At the end of a robot's upper arm, we need something fixed to clamp the roll joint's reducer, hold its dust seal and carry its stop pin. Heights count from the reducer's seat. The reducer's flange is Ø95 and 8 mm thick, with twelve M3 screws on Ø84 and a Ø74 body beyond it. The arm's Ø134 tube ends at 1.4 mm, and the turning ring, also Ø134, begins at 16; only its Ø100 skirt, on which the seal runs, reaches down to 11. The lip seal is 100 × 110 × 5. A hardened pin, Ø6 × 24, stands on Ø120 from −3.5 to 20.5; its tail enters a Ø6.1 hole in the tube, and its tip takes up to 4.9 kN sideways. A 3 mm key must be able to set the joint's zero at the rim. Build 20 a year, for a dusty hall.

One turned ring does all three jobs. A Ø95 bore centres it on the reducer's flange, and a 2.5 mm web lies over that flange under the twelve screws. The skirt ends at 1.5 mm, 0.1 short of the tube, so the screws nip the flange and not the casting.

Above the web is the Ø110 seat for the seal, 5 mm deep, open toward the turning ring. The rim ends at 15.5, which leaves a 0.5 mm running gap.

The pin is pressed into a through hole reamed 0.02 under, so it can be driven out. It has the ring's full 14 mm to bear on: 4.9 kN / (6 × 14) = 58 MPa on average, and about 300 MPa at the edge, since the blow lands 10 mm above the ring's middle. A half-round notch in the rim, 3 mm wide and 1.5 deep, opposite the pin, takes the zero key, which must be a round Ø3 one: a square key can't enter. 6061 yields in bearing only at about 390 MPa, and clear anodising protects it.

CAD program (OpenSCAD, mm):

```openscad
// J3 seal ring. The bright ring of a roll joint: it clamps the reducer's flange and holds the lip seal; z = 0 at the reducer's seat.

$fn = 192;
eps = 0.01;

tight = 0.02;  // the hole that grips a hardened dowel, or one that isn't shut in at both ends, is reamed this much under it
lead = 0.5;  // lead-in chamfer
edge = 0.3;
clear = 3.4;  // M3 clearance hole

// zero key
key = 3;
key_l = 7;

// ring
od = 134;
bright = 14;
seal_d = 110;
seal_h = 5;
stop_pcd = 120;
stop_d = 6;
lip = 2.5;

// reducer
reducer_od = 95;
ft = 8;
pcd = 84;
n = 12;
body = 74;

roll_clock = -90;

// heights
top = ft + lip + seal_h;
low = top - bright;

// Places children on a bolt circle.
module polar(pcd, angles) {
    for (a = angles)
        rotate([0, 0, a]) translate([pcd / 2, 0, 0]) children();
}

module hole(d) {
    translate([0, 0, low - eps]) cylinder(d = d, h = bright + 2 * eps);
}

// The notch for a zero key in a rim, on the +y side and from z = 0 down.
module key_notch(d) {
    translate([0, 0, -key_l])
        linear_extrude(key_l + eps)
            hull()
                for (y = [d / 2, d / 2 + key])
                    translate([0, y]) circle(d = key);
}

module seal_ring_section() {
    polygon([
        [reducer_od / 2, low + lead],
        [reducer_od / 2 + lead, low],
        [od / 2 - edge, low],
        [od / 2, low + edge],
        [od / 2, top - edge],
        [od / 2 - edge, top],
        [seal_d / 2 + lead, top],
        [seal_d / 2, top - lead],
        [seal_d / 2, ft + lip],
        [(body + 1) / 2, ft + lip],
        [(body + 1) / 2, ft],
        [reducer_od / 2, ft]
    ]);
}

difference() {
    rotate_extrude() seal_ring_section();

    // flange holes
    polar(pcd, [for (k = [0 : n - 1]) (k + 0.5) * 360 / n]) hole(clear);

    // stop pin
    polar(stop_pcd, [0]) hole(stop_d - tight);

    translate([0, 0, top]) rotate([0, 0, -roll_clock]) key_notch(od);
}
```
